- Holds a robot vacuum's brush roller in its deck, leads dirt to the bin and lets the deck ride over 8 mm sills.
- Datum: floor under the robot's centre; x rearward, z up. The robot drives toward −x.
- Deck: underside z 7.5, x −28.7 to 16.7, y −78.7 to 66.5. It can tilt up by 5° about an axis at x −52, z 30. Four upward-facing ledges at z 21: x −30.2 at y ±30, and x 18.2 at y ±54.
- Roller: axis x −6, z 19; bristle radius 19.4, between y −71 and 56. Its bearing cap ends at y −80.6 and must not slide out.
- Dirt outlet: y ±34, z 35 to 48, behind the roller at x 23.
- A 1 mm rubber wiper is glued on behind the roller.
- Belly at z 11.5, with finger recesses from x −60.5 to −43.5 at y −22 and y 35. The one at y −22 also holds the master switch, with its rocker from x −57 to −47 and down to z 11.8.
- Owners remove it weekly without tools. 100,000 a year.

Weekly removal calls for snaps, so it is one ABS moulding with four hooks. Each arm is 13.5 mm long to its barb, 1.4 mm thick at the root, and bends up to 0.7 mm, as the barb passes the foot of the ledge, which draft sets 0.1 mm further out. That is a strain of 1.5 × 1.4 × 0.7/13.5² = 0.8 %, low enough for repeated use. The barbs have 45° undersides and let go when pulled.

The plate is 2 mm thick, with its underside 5.5 mm above the floor. Its nose slopes up at 16° to z 10, so an 8 mm sill lifts the deck and, for the last 0.4 mm, the robot. The nose reaches 1 mm over the finger recesses, which gives a grip. It is mainly at y 35, as the master switch's rocker leaves only 2.5 mm ahead of the nose at y −22.

The opening is 34.5 by 134 mm. It clears the bristles but covers the ends of the roller. A small rib stands 0.2 mm outside the bearing cap and keeps it in.

Behind the opening, a low rib carries the wiper. A sloping wall rises to z 33 and leads dirt up to the outlet.

CAD program (CadQuery, mm):

```python
"""Brush guard."""

from math import radians, tan
import cadquery as cq

DRAFT = 0.6
SLOPE = tan(radians(DRAFT))
SHUT_OFF = 3  # the draft of edges along which a mould's cavity shuts on its core
WALL = 2
BELLY_Z = 11.5
ROLLER_X = -6
DECK_Z = 7.5
DECK_X = (-28.7, 16.7)
DECK_REAR = 23.3
GUARD_HOOKS, HOOK_Z = [(-1, -30), (-1, 30), (1, -54), (1, 54)], 21
GUARD_NOSE, GUARD_HEEL, GUARD_Y, GUARD_REAR = (-44.5, 10), -29, (-83.2, 66.2), 21  # the nose is a ramp of 16 degrees


def pad(x0, x1, y0, y1, start, end, r=0, draft=DRAFT):
    """A rectangle extruded from start to end, narrowing by the draft."""
    plane = cq.Workplane("XY", origin=((x0 + x1) / 2, (y0 + y1) / 2, start))
    if r:
        outline = cq.Sketch().rect(x1 - x0, y1 - y0).vertices().fillet(r)
        return plane.placeSketch(outline).extrude(end - start, taper=draft)
    return plane.rect(x1 - x0, y1 - y0).extrude(end - start, taper=draft)


def section(points, y0, y1):
    """An (x, z) outline extruded from y0 to y1."""
    return cq.Workplane("XZ", origin=(0, y0, 0)).polyline(points).close().extrude(y0 - y1)


def barb(catch):
    """A barb's underside, from its tip to the arm."""
    return [(-0.6, catch + 0.8), (0.3, catch - 0.1)]


def flanks(catch, half):
    """A snap arm, and the window under its barb, narrow toward the barb."""
    return pad(-6, 6, -half - 0.15, half + 0.15, catch - 16, catch + 8, draft=SHUT_OFF)


def hook(base, catch, half=4):
    """A snap arm on +x of its catch face; the barb reaches 0.6 over the catch at the given height. It lets go on a 45 degree ramp."""
    end = catch + 3.6
    profile = [(0.3, base), (1.85, base), (1.55, end), (0.6, end), (-0.6, catch + 1.2), *barb(catch)]
    return section(profile, -half - 1, half + 1).intersect(flanks(catch, half))


def hook_window(under, catch, half=4):
    """The steel that rises through the base to form a barb's underside."""
    blade = [(0.3 + SLOPE * (catch - under), under), *barb(catch)[::-1], (-1.5, under)]
    return section(blade, -half - 1, half + 1).intersect(flanks(catch, half))


def ramp_flanks():
    return pad(0, 30, -38.8, 38.8, 4, 34, draft=SHUT_OFF)


def ramp_room():
    back = 20.6 + (31.5 - 4) * tan(radians(SHUT_OFF))
    profile = [(13.6, 4), (13.8, 9.6), (20, 31.5), (20.6, 31.5), (back, 4)]
    return section(profile, -40, 40).intersect(ramp_flanks())


def guard_nose(profile):
    """A section drawn across the guard's front edge."""
    return section(profile, *GUARD_Y).intersect(pad(-50, -25, *GUARD_Y, DECK_Z - WALL, BELLY_Z, draft=SHUT_OFF))


under, (x, z) = DECK_Z - WALL, GUARD_NOSE
nose = guard_nose([(GUARD_HEEL + 1, under), (GUARD_HEEL + 1, DECK_Z), (-30.6, DECK_Z), (-32.2, 8.4), (-38, z - 0.05), (x, z + 0.55), (x, z),
                   (GUARD_HEEL, under)])  # rides over sills
ramp = section([(12.2, DECK_Z), (12.3, 10), (18.7, 33), (20.6, 33), (20.6, 31.5), (14.5, DECK_Z)], -40, 40)

guard = (
    pad(GUARD_HEEL, GUARD_REAR, *GUARD_Y, under, DECK_Z)
    .union(pad(0, DECK_REAR + 1, -41, 41, under, DECK_Z, r=1))
    .union(nose)
    .cut(pad(ROLLER_X - 16.5, 12, -73, 61, DECK_Z, under, r=1))
    .union(pad(12.1, 13.7, -73, 61, DECK_Z, 10))
    .union(pad(ROLLER_X - 9, ROLLER_X + 9, -82.8, -80.8, DECK_Z, 10.4))  # keeps the roller's cap in
    .union(ramp.intersect(ramp_flanks()))
    .cut(ramp_room())
)

for s, y in GUARD_HOOKS:
    turn, place = 90 - 90 * s, (DECK_X[s > 0] + s * 1.5, y, 0)
    guard = guard.union(hook(DECK_Z, HOOK_Z).rotate((0, 0, 0), (0, 0, 1), turn).translate(place))
    guard = guard.cut(hook_window(under, HOOK_Z).rotate((0, 0, 0), (0, 0, 1), turn).translate(place))

result = guard
```
